Design the rod end that joins an actuator to a welding gun's arm. The datum is the pin's centre.

- Pin bearing: spherical, 35 mm outside, race 12 wide, ball 24 wide. On each side a shield with a 44 mm flange, 1 mm thick, lies flush in your face.
- Fork: cheeks 24 mm apart, ends rounded 20 mm from the pin's centre, slot 34 mm deep beyond it; 1.5° of misalignment.
- Rod: its front face is 80.5 mm back, with an M27 × 1.5 thread 33 deep. A 13.5 mm jam nut goes between. The pin's angle about the rod is set at assembly.
- Bellows cuff: 48 mm seat, 17 long, ending 64 mm back.

It takes 20 kN push, 5 kN pull and 250 N sideways, repeated over 10 million welds. Spatter lands on it. 500 a year.

Stud, cuff seat and ball end are all round about the rod's axis, so the eye is turned from 42CrMo4 bar; then its flats and bearing seat are milled. One piece avoids a weld under 10 million load cycles.

The head is 22 mm thick, 1 mm clear of each fork cheek. The flats end 28 mm from the pin, so that allows 2°. Its height is 46 mm and its end has a 30 mm radius. The steel beside the seat is 5.5 mm thick: pull gives 5,000 / (2 × 5.5 × 20) = 23 MPa. The two faces run out into the 52 mm shank at 40°, the top and bottom flats at 9.5°, each with a 12 mm blend, which avoids a notch.

The thread relief, 24.6 mm across, is the thinnest part of the stud: 42 MPa at 20 kN. The 250 N sideways acts up to 67 mm away and bends it: 250 × 67 / 1,460 = 11.5 MPa more, so 54 MPa in all. The stud reaches 28 mm into the rod, about one diameter. A 1.2 mm bead holds the cuff. The seat is 34.98 mm, a press fit.

The model, in CadQuery:

```python
"""Eye."""

import math
import cadquery as cq

RUN = 0.1  # gap round a shield's flange
PRESS = 0.02  # interference
EDGE = 0.5  # chamfer on edges
LEAD = 1  # chamfer where the thread starts
LIP_H, LIP_W = 1.2, 1.5  # beads that keep the bellows' cuffs on
EYE_D, EYE_T, EYE_H, EYE_R, EYE_L = 52, 22, 46, 30, 64
EYE_FLAT_L, EYE_RAMP_ANGLE, EYE_BLEND = 28, 40, 12
CUFF_D, CUFF_L = 48, 17
STUD_M, FINE_PITCH, RELIEF_W, STUD_IN = 27, 1.5, 3, 28
JAM_NUT_T = 13.5
STUD_L = RELIEF_W + JAM_NUT_T + STUD_IN
BALL_OD = 35
BALL_SEAT_D = BALL_OD - PRESS  # N7; the bearing's race and both shields are pressed into it
SHIELD_D = 44
SHIELD_T = 1


def thread_root(d, pitch):
    """Diameter of the relief groove behind an outside thread (DIN 76)."""
    return d - 1.6 * pitch


EYE_RAMP_END = EYE_FLAT_L + (EYE_D - EYE_T) / 2 / math.tan(math.radians(EYE_RAMP_ANGLE))


def eye_blank():
    root, shoulder, lip = thread_root(STUD_M, FINE_PITCH) / 2, EYE_L - CUFF_L, CUFF_D / 2 + LIP_H
    shank, cuff, stud, end = EYE_D / 2, CUFF_D / 2, STUD_M / 2, EYE_L + STUD_L
    angle = math.asin(shank / EYE_R)
    return (
        cq.Workplane("XZ")
        .moveTo(0, -EYE_R)
        .threePointArc(  # the ball end
            (EYE_R * math.sin(angle / 2), -EYE_R * math.cos(angle / 2)),
            (shank, -EYE_R * math.cos(angle)),
        )
        .lineTo(shank, shoulder - EDGE)
        .lineTo(shank - EDGE, shoulder)
        .lineTo(cuff, shoulder)
        .lineTo(cuff, EYE_L - LIP_W)
        .lineTo(lip, EYE_L - LIP_W)
        .lineTo(lip, EYE_L - EDGE)
        .lineTo(lip - EDGE, EYE_L)
        .lineTo(root, EYE_L)
        .lineTo(root, EYE_L + RELIEF_W)
        .lineTo(stud, EYE_L + RELIEF_W)
        .lineTo(stud, end - LEAD)
        .lineTo(stud - LEAD, end)
        .lineTo(0, end)
        .close()
        .revolve(360, (0, 0, 0), (0, 1, 0))
    )


def eye_flats(plane, across):
    """Two flats that run out into the shank."""
    points = [(across / 2, -EYE_D), (EYE_D, -EYE_D), (EYE_D, EYE_RAMP_END), (EYE_D / 2, EYE_RAMP_END), (across / 2, EYE_FLAT_L)]
    section = (
        cq.Sketch()
        .polygon(points + points[:1])
        .vertices(cq.selectors.NearestToPointSelector((across / 2, EYE_FLAT_L, 0)))
        .fillet(EYE_BLEND)
        .reset()
    )
    flat = cq.Workplane(plane).placeSketch(section).extrude(EYE_D, both=True)
    return flat.union(flat.rotate((0, 0, 0), (0, 0, 1), 180))


seat = cq.Workplane("YZ").circle(BALL_SEAT_D / 2).extrude(EYE_T, both=True)
recess = (
    cq.Workplane("YZ")
    .workplane(offset=EYE_T / 2 - SHIELD_T)
    .circle(SHIELD_D / 2 + RUN)
    .extrude(SHIELD_T)
)

eye = (
    eye_blank()
    .cut(eye_flats("XZ", EYE_T))
    .cut(eye_flats("YZ", EYE_H))
    .cut(recess)
    .cut(recess.mirror("YZ"))
    .cut(seat)
)

result = eye
```
